A strip brush has to be held against the back of a flat steel panel, in a dry indoor cabinet. Design the piece that holds it; 50,000 are needed a year.

Datum: the panel's back face and the line through two M3 studs, 250 mm apart.

- The brush's steel channel is 428 mm long, centred between the studs, and 2.6 mm deep off the panel. It reaches from 1.5 to 4.5 mm below the datum line, with its back touching the studs and both back corners rounded to R0.8. Over its last 1.5 mm it narrows evenly to a 2.0 mm neck, where 1.1 mm of bristles leave it downward.
- Each stud carries a 6 mm washer and a nut, which pulls about 800 N toward the panel.
- The channel must stay put, lengthwise too, if the nuts slacken.
- Room: 3.5 mm above the line, 6 mm below it, 5 mm off the panel, 440 mm long.

The studs stand beside the channel, not over it, so the piece has to work as a strap. A heel stands on the panel 2.1 to 3.4 mm above the stud line, and a 1.6 mm web lies on the channel below it. The levers are nearly equal, so each nut puts about 400 N on the channel.

With slack nuts, shape takes over. A 1 mm roof runs over the channel's back with 0.15 mm of play, and a 45° toe reaches 0.7 mm in under its lip, just short of the bristles. Pegs 2 mm across and 0.7 mm high, staked from the web, stop both channel ends.

Heel, web, roof and toe form one constant section, so I extrude it in 6061-T6 with R0.4 corners. It is sawn to 434 mm, which covers the channel and leaves metal for the stakes. Two 3.4 mm eyes are drilled for the studs and also cut through the roof there. The strip is anodised black, then staked once the brush lies in it.

CAD program (FreeCAD, mm):

```python
"""Clamp strip. A strap clamp, so the nuts take up the channel's tolerance. Origin: between the studs, on the panel's back."""

import FreeCAD as App
import Part
from FreeCAD import Vector

FLANGE_L = 434
STUD_PITCH = 250
STUD_D = 3
BRUSH_L = 428
CHANNEL_W = 2.6
CHANNEL_H = 3
NECK_W = 2
CLAMP_WEB, CLAMP_R, EYE_D = 1.6, 0.4, 3.4
HEEL_RISE, HEEL_T = 3.4, 1.3  # the heel stands above the studs, under the rim of the nuts
JAW_T, ROOF_L, ROOF_PLAY = 1, 1.5, 0.15  # roof and toe shut the channel in
STAKE_D, STAKE_H = 2, 0.7  # a dimple in the web stops each end of the channel
BACK_Z = -STUD_D / 2
NECK_Z = BACK_Z - CHANNEL_H


def clamp_section():
    """Heel on the panel, web on the channel's side, roof over its back, and a toe of 45 degrees under its lip."""
    web, back, heel = CHANNEL_W, CHANNEL_W + CLAMP_WEB, HEEL_RISE - HEEL_T
    roof, knee, foot = BACK_Z + ROOF_PLAY, NECK_Z + (CHANNEL_W - NECK_W) / 2, NECK_Z - JAW_T
    points = [
        (0, HEEL_RISE), (0, heel), (web, heel),
        (web, roof + JAW_T), (web - ROOF_L, roof + JAW_T), (web - ROOF_L, roof), (web, roof),
        (web, knee), (web - (knee - foot), foot), (back, foot), (back, HEEL_RISE),
    ]
    points.append(points[0])
    return Part.Face(Part.makePolygon([Vector(-FLANGE_L / 2, y, z) for y, z in points]))


def stakes(y):
    x, z = (BRUSH_L + STAKE_D) / 2, NECK_Z + CHANNEL_H / 2
    return [
        Part.makeCylinder(STAKE_D / 2, STAKE_H, Vector(side * x, y, z), Vector(0, -1, 0))
        for side in (-1, 1)
    ]


staked = True

section = clamp_section()
strip = section.extrude(Vector(FLANGE_L, 0, 0))
strip = strip.makeFillet(CLAMP_R, [e for e in strip.Edges if e.BoundBox.XLength > FLANGE_L / 2])

eyes = [
    Part.makeCylinder(EYE_D / 2, 2 * (CHANNEL_W + CLAMP_WEB), Vector(x, 0, 0), Vector(0, 1, 0))
    for x in (-STUD_PITCH / 2, STUD_PITCH / 2)
]
strip = strip.cut(eyes)

# Each stake is a peg inside and a pit outside
if staked:
    strip = strip.fuse(stakes(CHANNEL_W)).cut(stakes(CHANNEL_W + CLAMP_WEB))

result = strip
Part.show(result)
```
